Above a centrifuge's front panel a control surround is needed, 1,000 a year, with finger room under the lid's edge (197 mm ahead of the spindle, 263 mm above the bench). It joins the panel (top 167 up, front 244.5 ahead and bowed to a 1100 radius), cover (top 254 up, 346 wide; its sides' front edges stand 212 ahead up to a height of 191, then slope at 40° to the top's edge, 141 ahead) and round chamber opening (161 radius); a 16 × 2 mm striker dips through 100 left, 160 ahead, swinging about a hinge 188 behind, 277 up. A 40° slope from 247 ahead, 206 up carries a 0.5 mm pad and, across and up it, 10.5 mm keys at 55 and 86 (25, 38, 51 up) and (118, 25), a 14 mm key at (148, 52), a display at (−112, 33) with screws 75 × 31 apart, 15.5 mm deep, key-board screws at 70.5 (25, 55) and 130 (22, 58), 15 mm deep, and bracket screws at ±162 (33, 75), 34 mm deep; keys take 2.6 N, on switch stems 9.5 mm above their board, or 7 mm at 118 and 148 across, and mains wiring lies behind.

Curved faces, screw posts and key seats in one piece call for injection moulding. The ABS is a V0 grade, which puts itself out, because mains wiring lies behind. The skin is 3 mm thick, or 2.5 mm under the pad, and the sides have 1° of draft.

A hollow about 96 mm wide and 14 mm deep lies under the lid's front edge. It gives fingers 23 mm of height there. Without it, the level top further in would leave only 9 mm.

The slot for the striker is 28 mm long, although the striker is 16 mm wide. The striker swings about 3 mm forwards as it rises out, so the slot is also set 3 mm forward.

The slope is slightly bowed, with a 0.5 mm recess that lets the pad lie flush. Behind the key holes are flat seats, since a cap's lip could not seal evenly on a curve.

The posts are hollow right into the skin. Solid ones would shrink and leave sink marks on the front.

The model, in FreeCAD:

```python
"""Bezel, drawn on its slope: the origin lies 247 ahead of the spindle and 206 above the bench, x runs across, y up the slope and z out of it."""

import FreeCAD as App
import Part
from FreeCAD import Vector
from math import cos, radians, sin, sqrt, tan

T = 1.5  # the cover's sheet; its bends' inner radius is one thickness
HALF = 173
TOP = 254
SIDE_FRONT, TOP_FRONT, SLANT = -212, -141, 40
KNEE = TOP - 2 * T - (TOP_FRONT - SIDE_FRONT) * tan(radians(SLANT))
OPENING_R = 161
PANEL_TOP = 167
BOW = 1100
BEZEL_FRONT, CREASE, BEZEL_WALL, BEZEL_EDGE, CROWN = -247, 206, 3, 5, 1700
SLOPE = App.Placement(Vector(0, BEZEL_FRONT, CREASE), App.Rotation(Vector(1, 0, 0), SLANT))
LEVEL = SLOPE.inverse().toMatrix()  # the bench, seen from the slope
RECESS_R, RECESS_DEPTH, RECESS_BACK = 89, 14, 173
PAD_T, PAD_HALF = 0.5, 166
DISPLAY = (-112, 33)
KEYS = [(x, v) for x in (55, 86) for v in (51, 38, 25)] + [(118, 25), (148, 52)]
KEY_D, RUN_KEY_D = 10.5, 14
KEY_STEMS = [9.5] * 6 + [7] * 2
KEY_SEAT = -0.5
RUN_KEY_SEAT = -2.5
KEY_LIP = 1
KEY_BOARD_N = -15
KEY_POSTS = ((70.5, 25), (70.5, 55), (130, 22), (130, 58))
DISPLAY_N, DISPLAY_HOLES, PANE = -15.5, (75, 31), (83, 24)  # 1601 module; the clear film behind the window
DISPLAY_POSTS = [(DISPLAY[0] + i * DISPLAY_HOLES[0] / 2, DISPLAY[1] + j * DISPLAY_HOLES[1] / 2) for i in (-1, 1) for j in (-1, 1)]
BRACKET_N, BEZEL_POSTS = -34, [(x, v) for x in (-162, 162) for v in (33, 75)]
STRIKER_X = -100
LATCH_Y = -160


def taper(d, length, draft):
    """A boss (draft > 0) or its cored hole (draft < 0), rising along +z from the screw's seat."""
    return Part.makeCone(d / 2, d / 2 + length * tan(radians(draft)), length)


def slot(x, low, high, r, z):
    """Outline of a slot along y, between the centres of its round ends."""
    a, b = Vector(x + r, low, z), Vector(x + r, high, z)
    c, d = Vector(x - r, high, z), Vector(x - r, low, z)
    return Part.Wire([
        Part.LineSegment(a, b).toShape(),
        Part.Arc(b, Vector(x, high + r, z), c).toShape(),
        Part.LineSegment(c, d).toShape(),
        Part.Arc(d, Vector(x, low - r, z), a).toShape(),
    ])


def crown(depth):
    """All that lies deeper than depth under the bowed slope."""
    r = CROWN - depth
    x, z = r * sin(radians(8)), r * cos(radians(8)) - CROWN
    right, left = Vector(x, -250, z), Vector(-x, -250, z)
    arc = Part.Arc(right, Vector(0, -250, -depth), left).toShape()
    rest = Part.makePolygon([left, left - Vector(0, 0, 200), right - Vector(0, 0, 200), right])
    return Part.Face(Part.Wire([arc] + rest.Edges)).extrude(Vector(0, 500, 0))


def bezel_body(inset):
    body = Part.makeCylinder(BOW - inset, TOP - inset - PANEL_TOP + 20, Vector(0, BEZEL_FRONT + BOW, PANEL_TOP - 20))
    body = body.transformed(LEVEL).common(crown(inset))

    # the sides, with 1 degree of draft
    half, draft = HALF - inset, 400 * tan(radians(1))
    low, high = BRACKET_N - 400, BRACKET_N + 400
    sides = Part.makePolygon([
        Vector(-half - draft, -600, low),
        Vector(half + draft, -600, low),
        Vector(half - draft, -600, high),
        Vector(-half + draft, -600, high),
        Vector(-half - draft, -600, low),
    ])
    body = body.common(Part.Face(sides).extrude(Vector(0, 1200, 0)))

    edges = [e for e in body.Edges if SLOPE.multVec(e.CenterOfMass).z > PANEL_TOP - 19]
    body = body.makeFillet(BEZEL_EDGE - inset, edges)

    # finger recess
    recess = Part.makeCylinder(RECESS_R + inset, 120, Vector(0, -260, TOP - RECESS_DEPTH + RECESS_R), Vector(0, 1, 0))
    recess = recess.cut(Part.makeCylinder(RECESS_BACK - inset, 1000, Vector(0, 0, -500)))
    return body.cut(recess.transformed(LEVEL))


def bezel_front():
    """The room ahead of cover and chamber, and above the front panel: its skin is the mould's parting."""
    y0, y1 = SIDE_FRONT - 0.3, TOP_FRONT - 0.3
    points = [(-500, PANEL_TOP), (y0, PANEL_TOP), (y0, KNEE + 0.2), (y1, TOP - 2 * T + 0.2), (y1, 500), (-500, 500), (-500, PANEL_TOP)]
    outline = Part.makePolygon([Vector(-300, y, z) for y, z in points])
    room = Part.Face(outline).extrude(Vector(600, 0, 0))
    room = room.cut(Part.makeCylinder(OPENING_R, 1200, Vector(0, 0, -600)))
    return room.transformed(LEVEL)


def pad_outline(gap=0):
    half = PAD_HALF + gap
    bottom = Part.Circle(Vector(-half, 13.5 - gap, 0), Vector(0, 5 - gap, 0), Vector(half, 13.5 - gap, 0))
    top = Part.Circle(Vector(half, 79 + gap, 0), Vector(110, 74 + gap, 0), Vector(52 - gap, 71 + gap, 0))
    dip = Part.Circle(Vector(52 - gap, 71 + gap, 0), Vector(0, 47 + gap, 0), Vector(gap - 52, 71 + gap, 0))

    # centres of the corner radii: 8 at the bottom, 14 at the top and beside the dip
    c1 = Vector(half - 8, bottom.Center.y - sqrt((bottom.Radius - 8) ** 2 - (half - 8) ** 2), 0)
    c2 = Vector(half - 14, top.Center.y - sqrt((top.Radius + 14) ** 2 - (half - 14 - top.Center.x) ** 2), 0)
    r1, r2 = top.Radius + 14, dip.Radius + 14
    between = dip.Center - top.Center
    span = between.Length
    u = between * (1 / span)
    along = (span ** 2 + r1 ** 2 - r2 ** 2) / (2 * span)
    c3 = top.Center + u * along + Vector(-u.y, u.x, 0) * sqrt(r1 ** 2 - along ** 2)

    def touch(circle, c):
        """Where the corner radius around c meets the circle."""
        out = c - circle.Center
        return circle.Center + out * (circle.Radius / out.Length)

    def corner(c, r, a, b):
        out = (a + b) * 0.5 - c
        return Part.Arc(a, c + out * (r / out.Length), b)

    p0, p1 = touch(bottom, c1), Vector(half, c1.y, 0)
    p2, p3 = Vector(half, c2.y, 0), touch(top, c2)
    p4, p5 = touch(top, c3), touch(dip, c3)
    right = [
        corner(c1, 8, p0, p1).toShape(),
        Part.LineSegment(p1, p2).toShape(),
        corner(c2, 14, p2, p3).toShape(),
        Part.Arc(p3, Vector(110, 74 + gap, 0), p4).toShape(),
        corner(c3, 14, p4, p5).toShape(),
    ]
    left = [e.mirror(Vector(0, 0, 0), Vector(1, 0, 0)) for e in reversed(right)]
    dip_edge = Part.Arc(p5, Vector(0, 47 + gap, 0), Vector(-p5.x, p5.y, 0)).toShape()
    bottom_edge = Part.Arc(Vector(-p0.x, p0.y, 0), Vector(0, 5 - gap, 0), p0).toShape()
    return Part.Face(Part.Wire(right + [dip_edge] + left + [bottom_edge]))


def key_holes():
    return [Part.makeCylinder(d / 2 + 0.25, 12, Vector(x, v, -11)) for (x, v), d in zip(KEYS, [KEY_D] * 7 + [RUN_KEY_D])]


def bezel_skin():
    # seat of the switch pad
    seat = pad_outline(0.4).translated(Vector(0, 0, -20)).extrude(Vector(0, 0, 40))
    return bezel_body(0).cut(seat.cut(crown(PAD_T)))


bezel = bezel_skin().common(bezel_front()).cut(bezel_body(BEZEL_WALL))

bosses, holes = [], []
for places, n, d, pilot in ((BEZEL_POSTS, BRACKET_N, 7, 2.8), (KEY_POSTS, KEY_BOARD_N, 5, 1.8), (DISPLAY_POSTS, DISPLAY_N, 5, 1.8)):
    for x, v in places:
        length = -x * x / (2 * CROWN) - 1.6 - n
        bosses.append(taper(d, length - 0.4, 0.6).translated(Vector(x, v, n)))
        holes.append(taper(pilot, length - 0.1, -0.55).translated(Vector(x, v, n)))

# flat seats for the caps' lips
for keys, d, seat in ((KEYS[:3], KEY_D, KEY_SEAT), (KEYS[3:6], KEY_D, KEY_SEAT), (KEYS[6:7], KEY_D, KEY_SEAT), (KEYS[7:], RUN_KEY_D, RUN_KEY_SEAT)):
    (x, first), (_, last), width = keys[0], keys[-1], d + 2 * KEY_LIP + 1.2
    n = KEY_BOARD_N + KEY_STEMS[KEYS.index(keys[0])] + seat
    height = -x * x / (2 * CROWN) - 2 - n
    if first > last:
        wide = width / 2 + height * tan(radians(1))
        bosses.append(Part.makeLoft([slot(x, last, first, width / 2, n), slot(x, last, first, wide, n + height)], True, True))
    else:
        bosses.append(taper(width, height, 1).translated(Vector(x, first, n)))

bezel = bezel.fuse(bosses).removeSplitter()

holes += key_holes()
w, h = PANE[0] + 1, PANE[1] + 1
window = Part.makeBox(w, h, 12, Vector(DISPLAY[0] - w / 2, DISPLAY[1] - h / 2, -11))
holes.append(window.makeFillet(1, [e for e in window.Edges if e.BoundBox.ZLength > 11]))

# for the striker
striker = Part.Face(slot(STRIKER_X, LATCH_Y - 3 - 10.5, LATCH_Y - 3 + 10.5, 3.5, TOP + 1))
holes.append(striker.transformed(LEVEL).extrude(Vector(0, 0, -7)))

result = bezel.cut(holes)
Part.show(result)
```
